When this pin is in, it stops a ring gear in a winch's gearbox; when it is drawn, the drum runs free. Measure from the shoulder in the housing where the pin comes to rest. Below it, a 9.5 mm guide hole in cast aluminium runs down to -8. The ring's rim lies from -8.4 to -18.4 and has pockets 10 mm wide with round ends. Above the shoulder the hole widens to 12.8 for 10 mm. A hand lever, a 7.94 mm rod with a 3 mm spring pin across it, draws the pin 9 mm and then turns it; a notch in the cover then lets it back to 7.6 mm and holds it there while the drum runs free. A coil spring, 9 inside and 10.8 outside, presses on the pin's upper end. The ring pushes sideways with up to 4.8 kN. Greased; 10,000 a year.

The nose is 9.4 across, an easy fit in the guide, and 14.9 long, so it reaches 6.5 mm into the rim. Drawn by 9, it clears the rim by 2.5 and still has 5.9 in the guide. Parked at 7.6, it clears the rim by 1.1 and has 7.3 in the guide.

The 4.8 kN act about 3.65 mm beyond the guide's edge. That bends the nose with 17.5 N m, or 215 MPa. The pocket's edge also hammers it whenever it drops in, so it is 42CrMo4 hardened to 42 HRC. A 0.5 chamfer helps it find the pocket.

The collar is 12.7, a stock bar size, and 10 long. It rests on the shoulder, guides the upper end, and gives the spring a seat round the lever. The lever goes into a socket 8 across and 8 deep, with a 3 mm cross hole halfway down. That hole is drilled before hardening and not ground, which a spring pin can take up.

The part in OpenSCAD (millimetres):

```openscad
// Locking pin.

$fn = 96;

END_PLAY = 0.2;
CLUTCH_ENGAGE = 6.5;
CLUTCH_RIM_T = 10;
GUIDE_Z = 10.6;
GUIDE_T = 8;
LOCK_D = 12.7;
LOCK_L = 10;
LOCK_NOSE = 9.4;
LOCK_SOCKET = 8;
CROSS_D = 3;
NOSE_L = GUIDE_T + GUIDE_Z - CLUTCH_RIM_T - END_PLAY + CLUTCH_ENGAGE;
NOSE_CHAMFER = 0.5;
SOCKET_D = 8;

module cross_hole() {
    translate([0, 0, LOCK_L - LOCK_SOCKET / 2])
        rotate([0, 90, 0])
            cylinder(d = CROSS_D, h = 2 * LOCK_D, center = true);
}

module pin() {
    difference() {
        rotate_extrude()
            polygon([
                [0, -NOSE_L],
                [LOCK_NOSE / 2 - NOSE_CHAMFER, -NOSE_L],
                [LOCK_NOSE / 2, -NOSE_L + NOSE_CHAMFER],
                [LOCK_NOSE / 2, 0],
                [LOCK_D / 2, 0],
                [LOCK_D / 2, LOCK_L],
                [SOCKET_D / 2, LOCK_L],
                [SOCKET_D / 2, LOCK_L - LOCK_SOCKET],
                [0, LOCK_L - LOCK_SOCKET]
            ]);
        cross_hole();
    }
}

pin();
```
